Rollers on upright pins keep a shuttle centred between two steel walls. This part is the soft running surface of such a roller.

- The pin's axis is 37 mm from the wall when the vehicle is centred. Leave 2 mm of play.
- Steel hub: 23 mm high, 54 mm in diameter over its middle 19 mm, and 49 mm over the outer 2 mm at each end.
- The roller touches the wall now and then, with up to 1 kN, at 1.5 m/s.
- It may also climb small steps where wall sections meet.
- Height limit: that of the hub.
- Dry indoor air; 1,200 pieces a year.

With 2 mm of play, the radius comes out at 35 mm. On the 54 mm hub this leaves 8 mm of tread to soften the contact with the wall. At 1.5 m/s the roller turns at about 410 rpm.

TPU, moulded directly onto the hub, suits brief rubbing contact and needs no assembly. The hub's stepped ends do the holding: the tyre wraps round them with lips 2 mm thick that reach in to 49 mm, so it can't slide off either way even if the bond lets go.

A step between two wall sections stands upright, like the pin, so the roller climbs it on the 35 mm radius of its soft face. I round both outer edges to 2.5 mm, which makes them less likely to tear where the roller stands slightly tilted to the wall, and about 18 mm of straight face stays to carry the 1 kN. The surface is plain, as the roller transmits no drive.

CAD program (FreeCAD, mm):

```python
"""Guide tyre."""

import FreeCAD as App
import Part
from FreeCAD import Vector

TYRE_T = 8
GUIDE_D = 70
GUIDE_W = 23
GUIDE_LIP = (49, 2)

GUIDE_RIM_D = GUIDE_D - 2 * TYRE_T

tyre = Part.makeCylinder(GUIDE_D / 2, GUIDE_W)
tyre = tyre.makeFillet(2.5, [e for e in tyre.Edges if isinstance(e.Curve, Part.Circle)])

# the bore through the lips, and the wider seat for the rim between them
tyre = tyre.cut(Part.makeCylinder(GUIDE_LIP[0] / 2, GUIDE_W))
tyre = tyre.cut(Part.makeCylinder(GUIDE_RIM_D / 2, GUIDE_W - 2 * GUIDE_LIP[1], Vector(0, 0, GUIDE_LIP[1])))

result = tyre
Part.show(result)
```
